Design the leg of a spraying drone's landing gear, which spans 440 mm from skid to airframe and leans 13.4°. From either end of that line a socket for a 25 mm round leg has its seat at 11 mm, its mouth at 46 mm and an M4 cross bolt at 32 mm; both bolts are level and square to the lean. A 36 mm long clamp for a crossbar grips the same diameter, centred 181 mm from the foot. A hard landing puts 660 N upright on the foot, and the gear stands in mud and chemicals and is washed daily. 60,000 are needed each year.

Everything that grips the leg wants a plain 25 mm cylinder, so it is drawn tube, sawn and cross-drilled, with no tool to pay for.

The lean makes bending the governing load. At the upper socket's mouth the foot is 91 mm to the side: 660 N x 91 mm = 60 N m. A 1 mm wall gives 435 mm³, so the stress is 138 MPa, well under the yield of 6061-T6, even if the crossbar does nothing. The leg weighs about 85 g.

It is cut to 418 mm, from seat to seat. The two 4.5 mm holes lie 21 mm from the ends. They run square to the lean, near the neutral axis, where they cost little strength. Both ends are alike, so it cannot be fitted upside down. Anodising guards it against chemicals.

The model, in CadQuery:

```python
"""Leg."""

import math
import cadquery as cq

CLEAR = {2.2: 2.5, 2.5: 2.9, 2.9: 3.3, 3: 3.4, 3.5: 4, 4: 4.5, 4.2: 4.5, 5: 5.5, 6: 6.6}  # clearance holes by screw size
REAR_Z = 481
FRAME_HALF = 28
BEAM_FOOT = REAR_Z - FRAME_HALF
LEG_D, LEG_WALL, LEG_FOOT, LEG_TOP = 25, 1, (253, 153, 19), (177, 85, BEAM_FOOT - 6)
LEG_SEAT = 11
LEG_BOLT = 32

length = math.dist(LEG_FOOT, LEG_TOP)
bolt_holes = (
    cq.Workplane("YZ")
    .pushPoints([(0, LEG_BOLT), (0, length - LEG_BOLT)])
    .circle(CLEAR[4] / 2)
    .extrude(LEG_D, both=True)
)
leg = (
    cq.Workplane("XY", origin=(0, 0, LEG_SEAT))
    .circle(LEG_D / 2)
    .circle(LEG_D / 2 - LEG_WALL)
    .extrude(length - 2 * LEG_SEAT)
    .cut(bolt_holes)
)

result = leg
```
